Control and aerial cables on a rail cart must cross its closed box beams from the inside to the outside.
- The beam's two side plates are 20 mm thick and 260 mm apart over their outer faces. Holes in them can be cut to suit.
- The thicker cable is 10 mm across. It must be threaded through after the beam is closed, without catching inside.
- At the outer end the cable is sealed by a gland with an M25 x 1.5 thread, 9 mm long.
- At the inner end a push-in edge bush for a 20 mm bore protects the cable.
- Both plates can be welded. The piece carries no load beyond the cable's pull.
- Two a cart, 80 a year.

A straight tube through both plates guides the cable across the hollow beam. Sawn S235 tube needs only one end bored out and threaded.

The two ends set its section. The edge bush wants a 20 mm bore, and the gland an M25 thread. A 34 mm tube with a 7 mm wall has that bore and still leaves 4.5 mm of steel outside the thread. The thread is 12 mm deep for the gland's 9 mm.

At 280 mm the tube stands 10 mm out of each side plate, which gives room for a fillet weld all round and keeps the weld off the gland's seat. The thread reaches 12 mm in, though, so the outer weld lies round it and can draw it tight. An M25 x 1.5 tap must be run through it once the tube is welded in.

The part in build123d (millimetres):

```python
"""Beam duct."""

from build123d import *

DUCT_D = 34
DUCT_WALL = 7
DUCT_L = 280
DUCT_THREAD = 12
PITCH = {5: 0.8, 6: 1, 8: 1.25, 10: 1.5, 12: 1.75, 20: 2.5, 25: 1.5}


def tapped_hole(size, depth):
    Hole(size / 2, depth)
    Hole((size - PITCH[size]) / 2, depth + 3 * PITCH[size])


def tube(diameter, wall, length):
    with BuildPart() as pipe:
        with BuildSketch():
            Circle(diameter / 2)
            Circle(diameter / 2 - wall, mode=Mode.SUBTRACT)
        extrude(amount=length)
    return pipe.part


with BuildPart() as duct:
    add(tube(DUCT_D, DUCT_WALL, DUCT_L))
    with Locations((0, 0, DUCT_L)):
        tapped_hole(25, DUCT_THREAD)  # M25 x 1.5 for a cable gland

result = duct.part
```
